At the rear of a robot's tilting hand, a square opening of 106 mm with corners of R24 gives access to a motor that ends 13 mm inside it, in a flat milled face about 136 mm square. Design the lid that closes it over a 2 mm rubber gasket, using four M5 threads in the face, at 28 mm left and right of the centre and 60.5 mm above and below it. It carries no load, but must keep out foam dust and wash-down water while the hand swings; there are 68 mm of free depth behind the face, and 200 lids are needed a year.

A flat lid is enough, because the motor ends inside the housing. It is laser-cut from 3.04 mm mild steel, tumbled to take off the burrs, and painted.

The outline is 136 mm square with R30 corners, so it covers nearly the whole face. Against the 106 mm opening that leaves a sealing band of 15 mm on every side, and the screw holes of 5.5 mm lie in its middle.

All four screws are at the top and bottom edges. The left and right edges have none over 121 mm, so there the plate's own stiffness has to press the gasket. That is why the sheet is 3 mm and not 1 mm, and these two edges are the first place to look in the water test.

The lid has no bends, ribs or raised features. With its screw heads it uses about 10 mm of the free depth.

The model, in FreeCAD:

```python
"""Tilt cover."""

import FreeCAD as App
import Part
from FreeCAD import Vector

CLEAR = {3: 3.4, 4: 4.5, 5: 5.5, 6: 6.6, 8: 9, 10: 11, 12: 13.5, 16: 17.5, 20: 22, 24: 25}
SHEET_T = 3.04
TILT_REAR = -112
TILT_NOSE = 140
TILT_ROWS = [(TILT_REAR, 68, 6), (-40, 72, 5), (30, 74, 4.5), (90, 84, 2.3), (115, 85, 2), (TILT_NOSE, 85, 2)]  # x, half width, fullness
TILT_COVER_SCREWS = [(x, y) for x in (-28, 28) for y in (-60.5, 60.5)]


def centred(length, width, r, t, x=0, y=0):
    """A plate centred on (x, y), its upright edges rounded to r."""
    plate = Part.makeBox(length, width, t, Vector(x - length / 2, y - width / 2, 0))
    return plate.makeFillet(r, [e for e in plate.Edges if e.BoundBox.ZLength > t / 2])


t = SHEET_T
holes = [(TILT_COVER_SCREWS, CLEAR[5])]

sheet = centred(2 * TILT_ROWS[0][1], 2 * TILT_ROWS[0][1], 30, t)
for points, d in holes:
    for x, y in points:
        sheet = sheet.cut(Part.makeCylinder(d / 2, t + 2, Vector(x, y, -1)))

result = sheet
Part.show(result)
```
